A welding robot stands on a pedestal made of two plates with an upright between them. This part is the upright.

- Below: a 530 mm square floor plate, 10 mm thick. Above: a 390 mm square plate, 16 mm thick, which carries the robot's 340 mm square foot.
- The finished pedestal is 375 mm high.
- The robot is bolted on a 260 mm square and pinned 152 mm either side of the middle; the bolts and pins come through the upper plate, so the space under them stays free.
- Both plates have a 60 mm vent in the middle.
- Worst load: 3 kN·m of tilting, while the robot swings a 1.4 m arm. The upright's own bending should move the arm's end by well under 0.1 mm.
- Indoor workshop; 150 a year.

The two plates take 26 of the 375 mm, so the upright is 349 long. Stiffness decides the section, since strength is no problem. I use 350 mm square tube in S235 with an 8 mm wall, sawn to length and welded to both plates.

Its second moment of area is (350⁴ − 334⁴)/12 = 2.1 x 10⁸ mm⁴. At 3 kN·m it bends by 2.3 x 10⁻⁵ rad, or 0.03 mm at 1.4 m, and the stress is about 2.5 MPa. A 150 mm tube of the same wall would let the arm's end move nearly 0.5 mm.

The wide tube also puts its walls close under the edge of the robot's foot. Inside it is 334 mm wide, so bolts and pins end in free space. The upper plate overhangs by 20 mm all round, which leaves a ledge for the weld. The ends are plain square cuts, and rolled tube already has the rounded corners.

CAD program (CadQuery, mm):

```python
"""Column."""

import cadquery as cq

PEDESTAL_H = 375
FLOOR_T = 10
COLUMN, COLUMN_WALL, COLUMN_R = 350, 8, 24
TOP_T = 16


def square(size, r):
    return cq.Sketch().rect(size, size).vertices().fillet(r).reset()


COLUMN_L = PEDESTAL_H - FLOOR_T - TOP_T

bore = (
    cq.Workplane("XY")
    .placeSketch(square(COLUMN - 2 * COLUMN_WALL, COLUMN_R - COLUMN_WALL))
    .extrude(COLUMN_L)
)
column = cq.Workplane("XY").placeSketch(square(COLUMN, COLUMN_R)).extrude(COLUMN_L).cut(bore)

result = column
```
